The cook pulls a lever by this grip, up to 100 N across it and about a hundred times a day, with hands that are wet and greasy. It goes on to the lever's flat tang, which is 15 mm wide, 10 mm thick and 102 mm long with a round end, and has pairs of barbs 0.8 mm high at 25, 55 and 85 mm from its root; the lever's shoulder there slopes 8° from square. At the end of the pull the finger side faces a closed lid, 39 mm from the tang's centre line at the root and more further out; meat fat and detergent reach the grip, and 1,000 are made a year.

Greasy hands decide the shape. Two horns on the finger side, 22 mm apart, stop the hand from sliding along the lever. They reach 22.5 and 25 mm from the centre line, well short of the lid. The far end flares to 34 mm for the same reason.

Elsewhere the section is 27 to 30 mm deep and 19 mm thick, with round edges. The length of 122 mm takes a full hand and leaves 20 mm of rubber beyond the tang.

NBR withstands fat. It is compression moulded in a tool that parts on the middle plane, and a side core forms the slot. The slot is 0.6 mm smaller than the tang both ways, so the rubber squeezes it and the barbs bite in; no glue or screw is needed. The mouth slopes 8° to meet the shoulder.

CAD program (FreeCAD, mm):

```python
"""Grip."""

import math

import FreeCAD as App
import Part
from FreeCAD import Vector

LEVER_T = 10
TANG_W, TANG_L, TANG_ANGLE, GRIP_TIGHT = 15, 102, 8, 0.6
GRIP_L, GRIP_T, GRIP_END_ANGLE, GRIP_EDGE = 122, 19, 6, 2.5
GRIP_ROWS = [(13, 14), (12.5, 16.5), (12, 18), (11.5, 18), (12.5, 16.5), (15.5, 14), (23.5, 10.5)]  # finger side and palm side, at even steps
HORNS, HORN_TIP = [(19, 22.5), (41, 25)], 2  # place along the tang, reach
HORN_ROWS = [(0.35, 24, 15), (0.55, 13, 13), (0.8, 7.5, 10), (1, 5, 6)]  # share of the reach, width, thickness


def tang(tight=0):
    """Along Y from the end of the lever's neck."""
    r = (TANG_W - tight) / 2
    rise = r * math.tan(math.radians(TANG_ANGLE))
    a = Vector(-r, rise, 0)
    b = Vector(-r, TANG_L - r, 0)
    c = Vector(r, TANG_L - r, 0)
    d = Vector(r, -rise, 0)
    return Part.Face(Part.Wire([
        Part.LineSegment(a, b).toShape(),
        Part.Arc(b, Vector(0, TANG_L, 0), c).toShape(),
        Part.LineSegment(c, d).toShape(),
        Part.LineSegment(d, a).toShape(),
    ]))


def grip_row(finger, palm):
    """A slot across the tang, in the XZ plane."""
    r = GRIP_T / 2
    a = Vector(r - finger, 0, -r)
    b = Vector(palm - r, 0, -r)
    c = Vector(palm - r, 0, r)
    d = Vector(r - finger, 0, r)
    return Part.Wire([
        Part.LineSegment(a, b).toShape(),
        Part.Arc(b, Vector(palm, 0, 0), c).toShape(),
        Part.LineSegment(c, d).toShape(),
        Part.Arc(d, Vector(-finger, 0, 0), a).toShape(),
    ])


def horn_row(centre, width, thick):
    """An ellipse across X, width along Y and thickness along Z."""
    y = Vector(0, width / 2, 0)
    z = Vector(0, 0, thick / 2)
    if width > thick:
        ellipse = Part.Ellipse(centre + y, centre - z, centre)
    else:
        ellipse = Part.Ellipse(centre + z, centre + y, centre)
    return Part.Wire([ellipse.toShape()])


def grip_blank():
    """The grip without its slot, along the tang."""
    rows = []
    for i, (finger, palm) in enumerate(GRIP_ROWS):
        share = i / (len(GRIP_ROWS) - 1)
        fan = share * (TANG_ANGLE + GRIP_END_ANGLE) - TANG_ANGLE
        row = grip_row(finger, palm)
        row.Placement = App.Placement(Vector(0, share * GRIP_L, 0), App.Rotation(Vector(0, 0, 1), fan))
        rows.append(row)
    blank = Part.makeLoft(rows, True, False, False, 8)
    end = max(blank.Faces, key=lambda f: f.CenterOfMass.y)
    blank = blank.makeFillet(GRIP_EDGE, end.Edges)

    for along, reach in HORNS:
        rows = []
        for share, width, thick in HORN_ROWS:
            rows.append(horn_row(Vector(-share * reach, along, 0), width, thick))
        horn = Part.makeLoft(rows, True, False, False, 8)
        tip = min(horn.Faces, key=lambda f: f.CenterOfMass.x)
        horn = horn.makeFillet(HORN_TIP, tip.Edges)
        blank = blank.fuse(horn)
    return blank


slot_t = LEVER_T - GRIP_TIGHT
slot = tang(GRIP_TIGHT).translated(Vector(0, 0, -slot_t / 2)).extrude(Vector(0, 0, slot_t))
result = grip_blank().cut(slot)
Part.show(result)
```
